A battery module stands on four plastic feet, 7 mm high, 24 mm wide and 66 mm long, and along each side wall one part must join two of them to the case; left and right use the same part, 20,000 a year. Taking the ground, the wall's outer face and the front frame's rear face as datum, the case floor's underside is 41 mm up and flat for 170 mm back, and the feet are centred 14 mm inward and 35 and 135 mm back, each with two M4 screws 21 mm before and behind its centre. When modules are stacked, a handle of the one below stands 39 mm high from 33 mm inward, and the bottom module's heavier side then carries about 800 N, outdoors and in the wet.

The rail has to lift the floor from the top of the feet, at 7 mm, to 41 mm, which clears the handles below by 2 mm. A folded channel does that: 1.5 mm DC01 from a progressive die. Bare DC01 rusts in the wet, so the rail is painted with the case after welding. That needs a dip primer first, as sprayed paint does not reach far into the channel under the floor.

The outer leg runs 17 mm up the wall's outside, which gives a lap for spot welds and takes load straight into the wall. The inner one ends at 41 mm, and the floor stands on its edge.

Outside, the channel is 31 mm wide. It reaches 29.5 mm inward and passes the handle below with 3.5 mm to spare. Each foot brings 400 N. Across the sole that makes 200 N x 8.75 mm = 1.75 N·m, and with the nut holes taken out of a 66 mm length the stress is about 85 MPa.

Four 5.4 mm holes take M4 clinch nuts. They lie evenly about the middle of the 170 mm length, so the rail turned round fits the other wall.

The part in build123d (millimetres):

```python
"""Base rail. The long leg, at +x, laps a wall, and the floor stands on the short one. The sole's underside lies on z = 0."""

from itertools import pairwise
from build123d import *

SHEET = 1.5  # rail and case; also their inside bend radius
CLINCH_HOLE = {3: 4.2, 4: 5.4, 5: 6.4, 6: 8.7}
CASE_FLOOR = 41  # clears the handles of a module below
TUB_FLAT = 170
FOOT_IN, FOOT_OFF = 14, 50  # from a wall's outer face, and from the middle of its rail
FOOT_H = 7
FOOT_SCREWS = [(0, -21), (0, 21)]
BASE_LAP = 17  # of a base rail on its wall
CUT = Mode.SUBTRACT


def rod(d, z0, z1, places=((0, 0),), mode=Mode.ADD):
    """Upright cylinders or bores, in the open part."""
    with Locations(*[(x, y, (z0 + z1) / 2) for x, y in places]):
        Cylinder(d / 2, abs(z1 - z0), mode=mode)


def around(centre, places):
    return [(centre[0] + x, centre[1] + y) for x, y in places]


def folded(points, t, r=None):
    """The section of a folded sheet: one face runs through the points, the metal lies on their left. r: the inside radius, or one for each bend."""
    radii = r if isinstance(r, tuple) else [r or t] * len(points)
    near = [Vector(*p) for p in points]
    ways = [(b - a).normalized() for a, b in pairwise(near)]
    lefts = [Vector(-w.Y, w.X) for w in ways]
    far = [p + (m + n) * (t / (1 + m.dot(n))) for p, m, n in zip(near, [lefts[0], *lefts], [*lefts, lefts[-1]])]
    with BuildSketch(mode=Mode.PRIVATE) as section:
        Polygon(*near, *far[::-1], align=None)
        for k, ((before, after), radius) in enumerate(zip(pairwise(ways), radii), 1):
            outer, inner = (near[k], far[k]) if before.cross(after).Z > 0 else (far[k], near[k])
            fillet(section.vertices().sort_by_distance(inner)[0], radius)
            fillet(section.vertices().sort_by_distance(outer)[0], radius + t)
    return section.sketch


FEET = [(0, -FOOT_OFF), (0, FOOT_OFF)]
FOOT_NUTS = [place for foot in FEET for place in around(foot, FOOT_SCREWS)]

x, floor = FOOT_IN + SHEET, CASE_FLOOR - FOOT_H
with BuildPart() as rail:
    with BuildSketch(Plane.XZ):
        add(folded([(-x, floor), (-x, 0), (x, 0), (x, floor + BASE_LAP)], SHEET))
    extrude(amount=TUB_FLAT / 2, both=True)
    rod(CLINCH_HOLE[4], 0, SHEET, FOOT_NUTS, CUT)

result = rail.part
```
